- Links an extension spring to a cross pin in a robot's rod, so that the spring pulls in the rod's middle plane.
- Datum: the pin's axis along x, rod at x = 0, spring toward +y.
- The pin carries a plastic bush on each side. Each bush has a groove with a floor 6.4 across, 2.15 wide, centred at x = ±14.2.
- The rod is 20 across and leans up to 39° in the plane square to the pin, while the bail stays in line with the spring.
- The spring's hook, of 2.5 mm wire, bears at y = 30 and x = 0.
- Pull: 150 N in work, 262 N while the spring is hung in.
- It is fitted after the bushes and must stay on them while there is no spring. Damp and dust.
- 12 per robot, 1,440 a year.

The bush's groove allows 2 mm wire, and the bail has to spring open over the bushes, so it is bent from stainless spring wire in one piece.

Each end is an open eye. It wraps 184° round the groove's floor and ends in a 3 mm tail. The four degrees past a half turn make the eye snap on by about 0.2, which holds the bail until the spring does.

From the eyes the legs first run straight, 3 mm clear of the rod's side. At full lean the rod's edge lies 13 mm along the bail, so the legs may only close in slowly. They curve inward on a radius of 20 through 36°, then run straight to the apex. The apex has a radius of 3, so the spring's hook finds the middle by itself and both legs share the pull, 75 N each.

CAD program (CadQuery, mm):

```python
"""Spring bail. The pin lies along x, and the apex points to +y."""

from math import acos, cos, degrees, radians, sin, sqrt
import cadquery as cq

ROD_SPACING = 110
BUSH_L = 8
BUSH_FROM = 10.2
BUSH_WAIST = 6.4
BAIL_WIRE, BAIL_WRAP, BAIL_TAIL, BAIL_BOW_R, BAIL_BOW, BAIL_APEX_R = 2, 184, 3, 20, 36, 3  # each eye snaps 0.2 over its bush's waist
BAIL_EYE_R = (BUSH_WAIST + BAIL_WIRE) / 2
SPRING_L = 50


def polar(r, angle):
    return r * cos(radians(angle)), r * sin(radians(angle))


def turned(vector, axis, angle):
    """The vector turned about a unit axis that is square to it."""
    along, across = polar(1, angle)
    return vector * along + axis.cross(vector) * across


BAIL_HALF = BUSH_FROM + BUSH_L / 2
BAIL_REACH = (ROD_SPACING - SPRING_L + BAIL_WIRE) / 2  # from the pin to the middle of the wire at the apex
BAIL_TILT = degrees(acos(sqrt(1 - (BAIL_EYE_R / BAIL_REACH) ** 2)))  # the legs leave the eyes toward the spring's axis


def bail_moves():
    """The wire from one eye to the other: ("feed", length), ("turn", degrees) or ("bend", degrees, radius)."""
    across, along = polar(1, 90 - BAIL_BOW)
    slant = (BAIL_HALF - BAIL_BOW_R * (1 - along) - BAIL_APEX_R * along) / across
    straight = sqrt(BAIL_REACH**2 - BAIL_EYE_R**2) - BAIL_BOW_R * across - slant * along - BAIL_APEX_R * (1 - across)
    leg = [("feed", BAIL_TAIL), ("bend", BAIL_WRAP, BAIL_EYE_R), ("feed", straight), ("turn", 90), ("bend", BAIL_BOW, BAIL_BOW_R), ("feed", slant)]
    back = leg[::-1]
    return leg + [("bend", 180 - 2 * BAIL_BOW, BAIL_APEX_R)] + back[:2] + [("turn", -90)] + back[3:]


def bail_start():
    """Where the wire starts, where it heads, and the side that it first bends to."""
    outward = cq.Vector(0, *polar(1, 90 - BAIL_TILT + BAIL_WRAP))
    heading = outward.cross(cq.Vector(1, 0, 0))
    return cq.Vector(BAIL_HALF, 0, 0) + outward * BAIL_EYE_R - heading * BAIL_TAIL, heading, outward * -1


at, heading, toward = bail_start()
profile = cq.Plane(origin=at, normal=heading)
wire = []
for kind, amount, *radius in bail_moves():
    if kind == "feed":
        end = at + heading * amount
        wire.append(cq.Edge.makeLine(at, end))
        at = end
    elif kind == "turn":
        toward = turned(toward, heading, amount)
    else:
        centre, axis = at + toward * radius[0], heading.cross(toward)
        middle, end = [centre + turned(at - centre, axis, angle) for angle in (amount / 2, amount)]
        wire.append(cq.Edge.makeThreePointArc(at, middle, end))
        at = end
        heading, toward = turned(heading, axis, amount), turned(toward, axis, amount)

result = cq.Workplane(profile).circle(BAIL_WIRE / 2).sweep(cq.Wire.assembleEdges(wire))
```
